- The rotating part of a power-off holding brake: it is clamped between two flat steel faces and stops the shaft.
- Hub: a 14.5 mm square with 1.5 mm corner radii, 9 mm long. The disc must slide along it freely, with no more than 1.2° of rotary play.
- Steel faces: both have a 21 mm bore and are whole out to 46 mm diameter. One is fixed; the other backs off by 0.2 mm to release.
- Guide pins and screws round the disc come to within 23.5 mm of the shaft axis.
- Springs press with 177 N. The brake must hold 1.2 N m even when the friction has fallen to 0.2.
- It turns at up to 3,000 rpm when released; braking from speed is rare.
- Dry, inside a closed brake.
- 5,000 needed each year.

With the spring force given, torque comes from radius. The rubbing ring runs from 30 to 43.5 mm, which leaves 1.75 mm to the pins. Its mean radius is 18.6 mm, so at a friction of 0.2 two faces hold 2 x 177 x 0.0186 x 0.2 = 1.3 N m. The pressure is 177 N on 779 mm², or 0.23 MPa.

The disc is bakelite-bonded friction compound, pressed hot, so lining and carrier are one piece. It is moulded with 0.2 mm of stock a side; both faces are then turned flat and the square is broached.

Inside the ring each face is relieved by 0.4 mm, so only the outer ring rubs. That leaves a 2.7 mm web to drive on the hub. The square is 0.1 mm wider than the hub: it slides, and turns by 0.05/5.75 rad each way, 1.0° in all.

The model, in CadQuery:

```python
"""Friction disc."""

import cadquery as cq

DISC_D, DISC_T, DISC_FACE_ID, DISC_RELIEF, DISC_STOCK = 43.5, 3.5, 30, 0.4, 0.2
HUB_FLATS = 14.5
HUB_R = 1.5
DISC_PLAY = 0.1


def hub_square(grown=0):
    """The drive between hub and friction disc."""
    return (
        cq.Workplane("XY")
        .rect(HUB_FLATS + 2 * grown, HUB_FLATS + 2 * grown)
        .extrude(DISC_T)
        .edges("|Z")
        .fillet(HUB_R + grown)
        .rotate((0, 0, 0), (0, 0, 1), 45)
    )


r, face = DISC_D / 2, DISC_FACE_ID / 2
web = DISC_T - 2 * DISC_RELIEF
draft = 0.1 / (DISC_T + 2 * DISC_STOCK)   # the rim tapers over the moulded height, stock included

result = (
    cq.Workplane("XZ")
    .polyline([
        (0, DISC_RELIEF),
        (face - 1, DISC_RELIEF),
        (face, 0),
        (r - draft * DISC_STOCK, 0),   # both faces are turned flat
        (r - draft * (DISC_STOCK + DISC_T), DISC_T),
        (face, DISC_T),
        (face - 1, DISC_RELIEF + web),
        (0, DISC_RELIEF + web),
    ])
    .close()
    .revolve(360, (0, 0), (0, 1))
    .cut(hub_square(DISC_PLAY / 2))   # the square is broached
)
```
